- Divides a hydraulic tank, so that returning oil sheds its air before the pump draws it in again.
- Datum: the tank's inner floor and its outer side wall.
- The tank is 194 mm wide inside, and its lower corners are cut off at 45° by 12 mm. The oil stands 265 mm deep.
- The return filter's outlet hangs behind the baffle, 197 mm above the floor. The pump draws in front of it.
- The suction pipe, 32 mm across, passes through it, 52 mm from the outer wall and 147 mm up. It needs support there.
- Flow: up to 52 L/min.
- One drain plug, in front of the baffle, must empty the whole tank.
- 200 a year.

A low wall makes the oil cross near the surface, where bubbles escape. It is 185 mm high, just below the filter's outlet and 80 mm below the oil's level. The 194 x 80 mm above it lets 52 L/min across at under 0.06 m/s.

To drain the rear chamber, the lower corners are cut off by 28 mm, against the tank's 12 mm. Each leaves a gap of about 320 mm² that reaches down to the floor. Together they are about 4% of the open area, so little oil takes the short way.

Oil stands on both sides and the load is small, so 3 mm S235 does. It is laser-cut flat and welded to the tank's shell. A 32.4 mm hole takes the suction pipe, which is welded in and so is held between the tank's rear wall and its bent end.

The part in CadQuery (millimetres):

```python
"""Tank baffle. The return oil rises over it and sheds its air; its lower corners are cut off, so that the whole tank drains.

z points up. The tank's inner floor lies at z = 375, and the inner face of its outer side wall at x = -327."""

import cadquery as cq

WELD_GAP = 0.4
MOTOR_AT = (-308, 522)
TANK_X = (-330, -130)
TANK_Z = (372, 700)
TANK_T = 3
SUCTION_X = -275
SUCTION_D = 32
BAFFLE_TOP = 560
BAFFLE_DRAIN = 28

left, right, floor = TANK_X[0] + TANK_T, TANK_X[1] - TANK_T, TANK_Z[0] + TANK_T
baffle = (
    cq.Workplane("XZ")
    .polyline([
        (left, BAFFLE_TOP),
        (left, floor + BAFFLE_DRAIN),
        (left + BAFFLE_DRAIN, floor),
        (right - BAFFLE_DRAIN, floor),
        (right, floor + BAFFLE_DRAIN),
        (right, BAFFLE_TOP),
    ])
    .close()
    .moveTo(SUCTION_X, MOTOR_AT[1])
    .circle((SUCTION_D + WELD_GAP) / 2)
    .extrude(-TANK_T)
)

result = baffle
```
